- Right half of a carrier's load deck, over hull and wheels; about 3 kN of stores, spread. Hands hold its edge.
- Datum: mid-vehicle, on top of the supports; x to the tail, y right, z up.
- Left half meets it at y 0. Hull ends: outer faces x ±1107.
- Supports: a frame out to y 578; arms 40 wide at x ±250, ±750 from y 590 out to y 920.
- Tyres: out to y 907, tops at z -86.
- Two hatches 900 x 980, middles at x -422 and 482, y 0; M5 screws 18 inside their edges; the frame's openings below are 816 x 896, with a seal on the rim.
- Cargo tracks, M6 every 254: y 540 from x -859 (eight), y 900 from x -717 (seven).
- Rail feet, M8: x ±995, ±1043 at y 310; x -818, -790, 865, 893 at y 825.
- M16 glands and aerial: (-1050, 60), (-1050, 130), (1035, 18). A plate over the last: M6 at (1035, 70), (1035, 190).
- Hull's rear face: M6 at y 215, 260, 305, z -24.
- Spare M8 holes for other kits.
- Weather. 20 a year.

A flat sheet over the wheels needs a stiff edge that is kind to hands. The half is 3 mm S235, laser cut, with its edge folded down in five lengths and welded at the corners. The lip reaches 52 mm below the top face, which leaves 37 mm above the tyres.

The outline is 2,220 long and 930 wide, so the end lips fit outside the hull's end faces and the side covers the tyres' width. The corners are cut back to 600 at both ends.

The hatch openings are 844 x 924 over both halves. That leaves a 28 mm land under each hatch, and inside it a 14 mm strip of frame for the seal, which the sheet's own thickness limits in squeeze.

Track screws have 6.6 mm holes and rail feet 9 mm. Six more 9 mm holes in the top are spare for other kits. Two of them, at (-210, 610) and (-210, 838), keep 20 mm from the side of the arm at x -250, so an M8 washer, 16 mm wide, clears it by 12 mm. The arm covers x -270 to -230 and has no holes: over it, no bolt could pass. The lip's free edge gets a 0.5 mm chamfer with a hand-held bevel grinder, because the piece is too large to tumble.

The part in CadQuery (millimetres):

```python
"""Right deck. Lies upside down: z = 0 is its top face, z points down and y to the left, so this half lies at negative y."""

import cadquery as cq

EDGE_BREAK = 0.5  # chamfer on the cut edges that a hand meets, where a plate is too large to tumble
DECK_Z = 725  # top face, from the ground, as is LIP_SCREW_Z
DECK_X, DECK_Y = 1110, 930  # half length and half width
DECK_T, DECK_BEND = 3, 4  # sheet, inside radius
DECK_LIP = 52  # turned-down edge
DECK_END_Y = 600  # where the corners meet the ends
DECK_FRONT_CORNER, DECK_REAR_CORNER = -865, 930  # where they meet the sides
SPARE_HOLES = [(-210, 610), (520, 610), (-210, 838), (140, 838), (175, 838), (530, 838)]  # for other mission kits; clear of the arms below
SPARE_LIP_HOLES = [-250, 140, 175, 530]
LIP_SCREW_Y, LIP_SCREW_Z = [215, 260, 305], 698
GLAND_X, GLAND_Y, BEACON_GLAND_Y = -1050, 60, 130  # in the front of the deck
GLAND_PLATE_X = 1035
GLAND_PLATE_SCREW_Y, REAR_GLAND_Y = (70, 190), 18
HATCH_MID = 30  # the gap between the two
HATCH_L = 900
HATCH_W = 980
HATCH_GAP = 4
HATCH_LAND = 28
HATCH_INSET = 18  # of the screws
HATCH_X = [HATCH_MID + s * (HATCH_L + HATCH_GAP) / 2 for s in (-1, 1)]
HATCH_SCREWS = [(k * (HATCH_L / 2 - HATCH_INSET) / 3, s * (HATCH_W / 2 - HATCH_INSET)) for k in range(-3, 4) for s in (-1, 1)]
HATCH_SCREWS += [(s * (HATCH_L / 2 - HATCH_INSET), y) for s in (-1, 1) for y in (-315, -105, 105, 315)]
TRACK_PITCH = 25.4
EDGE_TRACK = (45, 900, 63, range(-30, 31, 10))  # middle x, y, pitches long, pitches that have a screw
DECK_TRACK = (HATCH_MID, 540, 81, range(-35, 36, 10))
INSET = {-1: 75, 1: 0}  # the front corners are cut further back than the rear ones
CORNER_Y, END_Y = 795, 280  # planes of the brackets
FOOT_Y = 30  # from a bracket to its screws
CORNER_SCREW_X = (865, 893)
END_SCREW_X = (995, 1043)


def shifted(points, t):
    """The line that runs t to the left of an open line."""
    ways = [(cq.Vector(b) - cq.Vector(a)).normalized() for a, b in zip(points, points[1:])]
    lefts = [cq.Vector(-w.y, w.x, 0) for w in [ways[0], *ways, ways[-1]]]
    return [(cq.Vector(p) + (a + b) * (t / (1 + a.dot(b)))).toTuple()[:2] for p, a, b in zip(points, lefts, lefts[1:])]


def lip(a, b, t, r, high, ears=(0, 0)):
    """A flange folded up from the edge a to b of a plate that lies on z = 0, to the left of that edge. Ears close the corners."""
    length = (b - a).Length
    way = (b - a).normalized()
    out = cq.Vector(way.y, -way.x, 0)
    flange = (
        cq.Workplane(cq.Plane(origin=a, xDir=out, normal=way * -1))
        .moveTo(-1, 0)
        .lineTo(0, 0)
        .tangentArcPoint((r + t, r + t), relative=False)
        .lineTo(r + t, high)
        .lineTo(r, high)
        .lineTo(r, r + t)
        .tangentArcPoint((0, t), relative=False)
        .lineTo(-1, t)
        .close()
        .extrude(-length)
    )
    ear = (
        cq.Workplane(cq.Plane(origin=a + out * r, xDir=way, normal=out))
        .polyline([(-ears[0], r + t + 1), (length + ears[1], r + t + 1), (length + ears[1], high), (-ears[0], high)])
        .close()
        .extrude(t)
    )
    return flange.union(ear)


def track_holes(track):
    return [(track[0] + k * TRACK_PITCH, track[1]) for k in track[3]]


END_HOLES = [(e * x, END_Y + FOOT_Y) for x in END_SCREW_X for e in (-1, 1)]
CORNER_HOLES = [(e * (x - inset), CORNER_Y + FOOT_Y) for x in CORNER_SCREW_X for e, inset in INSET.items()]
GLAND_HOLES = [(GLAND_X, GLAND_Y), (GLAND_X, BEACON_GLAND_Y)]
REAR_GLAND_HOLES = [(GLAND_PLATE_X, REAR_GLAND_Y)]
GLAND_PLATE_HOLES = [(GLAND_PLATE_X, y) for y in GLAND_PLATE_SCREW_Y]


def deck_blank():
    """The left half as cut and folded. Lies upside down, with its top face on z = 0."""
    edge = [(DECK_X, 0), (DECK_X, DECK_END_Y), (DECK_REAR_CORNER, DECK_Y), (DECK_FRONT_CORNER, DECK_Y), (-DECK_X, DECK_END_Y), (-DECK_X, 0)]
    flat = shifted(edge, DECK_BEND + DECK_T)
    deck = cq.Workplane("XY").polyline(flat).close().extrude(DECK_T)
    for x in HATCH_X:
        opening = (
            cq.Workplane("XY")
            .center(x, 0)
            .rect(HATCH_L - 2 * HATCH_LAND, HATCH_W - 2 * HATCH_LAND)
            .extrude(DECK_T)
            .edges("|Z")
            .fillet(12)
        )
        deck = deck.cut(opening)

    hatch_holes = [(x + dx, y) for x in HATCH_X for dx, y in HATCH_SCREWS if y > 0]
    for d, holes in ((6, hatch_holes), (6.6, track_holes(EDGE_TRACK) + track_holes(DECK_TRACK) + GLAND_PLATE_HOLES),
                     (16.5, GLAND_HOLES), (18, REAR_GLAND_HOLES), (9, END_HOLES + CORNER_HOLES + SPARE_HOLES)):
        deck = deck.cut(cq.Workplane("XY").pushPoints(holes).circle(d / 2).extrude(DECK_T))

    corners = [cq.Vector(p) for p in flat]
    for k, (a, b) in enumerate(zip(corners, corners[1:])):
        way, first, last = (b - a).normalized(), k == 0, k == len(corners) - 2
        deck = deck.union(lip(a + way * (not first), b - way * (not last), DECK_T, DECK_BEND, DECK_LIP,
                              (1.8 * (not first), 1.8 * (not last))))

    lip_screws = (
        cq.Workplane("YZ", origin=(DECK_X, 0, 0))
        .pushPoints([(y, DECK_Z - LIP_SCREW_Z) for y in LIP_SCREW_Y])
        .circle(7 / 2)
        .extrude(-DECK_T)
    )
    spare_holes = (
        cq.Workplane("XZ", origin=(0, DECK_Y, 0))
        .pushPoints([(x, DECK_LIP / 2) for x in SPARE_LIP_HOLES])
        .circle(7 / 2)
        .extrude(DECK_T)
    )
    return deck.cut(lip_screws).cut(spare_holes)


def make_left_deck():
    # Inside and outside, along the lip's free edge
    return deck_blank().faces(">Z").edges().filter(lambda e: e.Length() > 2 * DECK_T).chamfer(EDGE_BREAK)


result = make_left_deck().mirror("XZ")
```
